- What the hand touches on a pair of pliers: the blue outer layer of each handle.
- It covers a red TPE layer already on the steel. With distances from the pivot, that layer measures 9.3 by 9.3 mm at 35 mm, 8.9 wide by 8.7 high at 95 mm and 7.9 by 7.8 at 137 mm, with rounded corners, and ends at 144.1 mm. It is bowed: at those three places its middle lies 10.4, 21.2 and 19.6 mm to the side of the tool's centre line.
- Twelve 2 mm holes run through the red layer to the steel, six from each face, in pairs 2.1 mm either side of the handle's middle at 65, 95 and 123 mm. They must not stay open.
- In front of 35 mm the red stands 0.45 mm higher and must remain visible.
- It takes a 300 N squeeze centred at 110 mm, and must not slide or twist.
- Oily hands, -10 to 50 °C, falls of 1.5 m onto concrete.
- Room: 13 mm thick; end no more than 165 mm from the pivot.
- 40,000 a year, two per tool.

The layer has to stay on without a fastener, so I injection mould it in TPE, which fuses to the TPE beneath. The melt also runs into the twelve holes, closing them down to the steel and forming pegs that resist sliding and twisting.

The wall is nominally 0.9 mm, which makes the grip 10.7 mm wide and 10.5 mm high at 95 mm, well inside the room. At the front it starts 0.65 mm thick, thin but still enough for the mould to fill. There it stands 0.2 mm above the red band and leaves all of it in view.

At the rear it closes over the end at 145 mm, so a fall on the handle lands on soft material. The outline follows the bow and taper of the handle, which keeps the wall even. The sides have 1.5° of draft each way from mid thickness, so that the part leaves a two-part mould.

The part in CadQuery (millimetres):

```python
"""Outer grip."""

from math import cos, radians, sin, tan
import cadquery as cq

LENGTH = 170
NOSE = 25  # pivot to nose
HEAD_THICK = 11
DRAFT = 5
HANDLE = [(35, -10.4, 7.5, 7.5, 2.1), (50, -13.9, 7.4, 7.2, 2.3), (65, -17.3, 7.3, 7.1, 2.4), (80, -20.2, 7.2, 7, 2.5),
          (95, -21.2, 7.1, 6.9, 2.6), (109, -20.8, 7, 6.8, 2.6), (123, -20.2, 6.7, 6.5, 2.6), (137, -19.6, 6.1, 6, 2.6)]
TIP = [(0, 1), (0.3, 0.94), (0.58, 0.76), (0.83, 0.46), (1, 0.1)]  # (share of the tip's length, share of its width)
COAT = 0.9  # each layer
LIP = 0.65
GRIP_DRAFT = 1.5
PIN, PIN_SPREAD = 2, 2.1
PINS = [(x, y + side * PIN_SPREAD) for x, y, *_ in HANDLE[2::2] for side in (1, -1)]


def slope(degrees):
    return tan(radians(degrees))


def section(row, coat, draft):
    """A handle section with a coat on it, drafted both ways from mid thickness."""
    x, y, wide, high, radius = row
    u, v, r = wide / 2 + coat, high / 2 + coat, radius + coat
    top = u - v * slope(draft)
    setback = r * slope((90 - draft) / 2)  # from a corner to the ends of its rounding
    flat = top - setback
    side, rise = top + setback * sin(radians(draft)), v - setback * cos(radians(draft))
    return (
        cq.Workplane("YZ", origin=(x, y, 0))
        .moveTo(u, 0)
        .lineTo(side, rise)
        .tangentArcPoint((flat, v), relative=False)
        .lineTo(-flat, v)
        .tangentArcPoint((-side, rise), relative=False)
        .lineTo(-u, 0)
        .lineTo(-side, -rise)
        .tangentArcPoint((-flat, -v), relative=False)
        .lineTo(flat, -v)
        .tangentArcPoint((side, -rise), relative=False)
        .close()
        .val()
    )


def tip_sections(layers, draft):
    """The sections that close the handle's end under 1 or 2 layers of plastic."""
    x, y, wide, high, radius = HANDLE[-1]
    coat, long = layers * COAT, LENGTH - NOSE - (2 - layers) * COAT - x
    return [section((x + long * along, y, wide * share, high * share, radius * share), coat * share, draft) for along, share in TIP]


def loft(sections):
    return cq.Workplane(obj=cq.Solid.makeLoft(sections))


def forging():
    """The forged handle inside the grip."""
    return loft([section(row, 0, DRAFT) for row in HANDLE])


def grip_skin(layers):
    """The outside of the first or second layer of plastic, as a solid; the first has the pins' holes."""
    sections = [section(row, layers * COAT, GRIP_DRAFT) for row in HANDLE]
    if layers == 2:
        sections[0] = section(HANDLE[0], COAT + LIP, GRIP_DRAFT)
    skin = loft(sections).union(loft(tip_sections(layers, GRIP_DRAFT)))
    if layers == 1:
        pins = cq.Workplane("XY").pushPoints(PINS).circle(PIN / 2).extrude(HEAD_THICK, both=True)
        skin = skin.cut(pins)
    return skin


result = grip_skin(2).cut(grip_skin(1)).cut(forging())
```
